Ten joints of a small robot turn on a servo's horn at one side and on this pin at the other, so 4,000 are needed a year. From the inner face of a link's 3 mm back wall, where a servo covers it, the pin has to pass the wall and a 0.5 mm gap, and run in a 5.3 mm bore in a cheek 3.5 or 4 mm thick. The fork is too stiff to be spread: the pin waits in the cheek while the link slides in sideways, and a screwdriver can then reach it only at 45 degrees to that direction; it must sit in the link without play, come out again for repairs, and bear 10 N across the bore.

The pin needs a grip that slides in one way and tightens in another, 45 degrees off. An octagonal head has flats facing both ways. It is 8 mm across at a V-shaped rim and 3 mm thick, as thick as the wall. A 1.4 x 12 mm screw crosses it in a 1.5 mm hole and draws the V into a matching seat, which takes up all play. The screw's head bears on a flat, inside the wall's thickness.

A 0.3 mm collar under the head keeps it level with the link while the pin lies loose in the cheek, and still leaves 0.2 mm of the gap.

The journal is 5 mm thick, with 0.15 mm of play all round, and 4 mm long beyond the collar. With 10 N about 2.5 mm from the wall it bends to 25 / 12.3 = 2 MPa. That is low enough for layers that lie across it, so the pin is filament-printed in PLA standing on its head, solid and in 0.1 mm layers, for a round journal.

CAD program (FreeCAD, mm):

```python
"""Pivot pin. Hangs from z = 0. It is put into its cheek from inside, the link slides over its head, and a screw across the head draws it into its V seat without play.

To open the fork, that screw and the horn come out, and the link slides off with its servo."""

import math

import FreeCAD as App
import Part
from FreeCAD import Vector

LINK_BACK = 3  # the wall behind a seat's floor, which holds the pin's head
PIN_D = 5
PIN_L = 7.3
PIN_HEAD, PIN_NECK = 8, 6.8  # the octagonal head across its flats, at its rim and at its faces
PIN_LIP, PIN_VEE = 0.4, 1  # from each face of the head to where the V begins, and to the rim
PIN_PROFILE = [(PIN_NECK, 0), (PIN_NECK, -PIN_LIP), (PIN_HEAD, -PIN_VEE), (PIN_HEAD, PIN_VEE - LINK_BACK), (PIN_NECK, PIN_LIP - LINK_BACK), (PIN_NECK, -LINK_BACK)]
PIN_COLLAR = 0.3  # keeps the head level with its slot while the pin lies loose in the cheek
LEAD_IN = 0.3
PIN_SCREW_HOLE = 1.5
RIGHTWARD = Vector(1, 0, 0)


def octagon(across, z):
    """A level octagon, given across its flats, with a flat towards +x."""
    radius = across / 2 / math.cos(math.radians(22.5))
    angles = [math.radians(22.5 + 45 * i) for i in range(8)]
    points = [Vector(radius * math.cos(a), radius * math.sin(a), z) for a in angles]
    return Part.makePolygon(points + points[:1])


def pin_head():
    """Hangs from z = 0: an octagon whose rim is a V."""
    return Part.makeLoft([octagon(across, z) for across, z in PIN_PROFILE], True, True)


PIN_SCREW_AT = Vector(PIN_NECK / 2, 0, -LINK_BACK / 2)  # on a pivot pin

collar = Part.Face(octagon(PIN_NECK, -LINK_BACK)).extrude(Vector(0, 0, -PIN_COLLAR))

shank = Part.makeCylinder(PIN_D / 2, PIN_L, Vector(0, 0, -PIN_L))
tip = [e for e in shank.Edges if abs(e.CenterOfMass.z + PIN_L) < 0.001]
shank = shank.makeChamfer(LEAD_IN, tip)

part = pin_head().fuse(collar).removeSplitter()
part = part.fuse(shank).removeSplitter()

# the flat under the screw's head
part = part.cut(Part.makeBox(PIN_HEAD - PIN_NECK / 2, 2 * PIN_HEAD, LINK_BACK, Vector(PIN_NECK / 2, -PIN_HEAD, -LINK_BACK)))
part = part.cut(Part.makeCylinder(PIN_SCREW_HOLE / 2, PIN_HEAD, PIN_SCREW_AT, -RIGHTWARD))

result = part.removeSplitter()
Part.show(result)
```
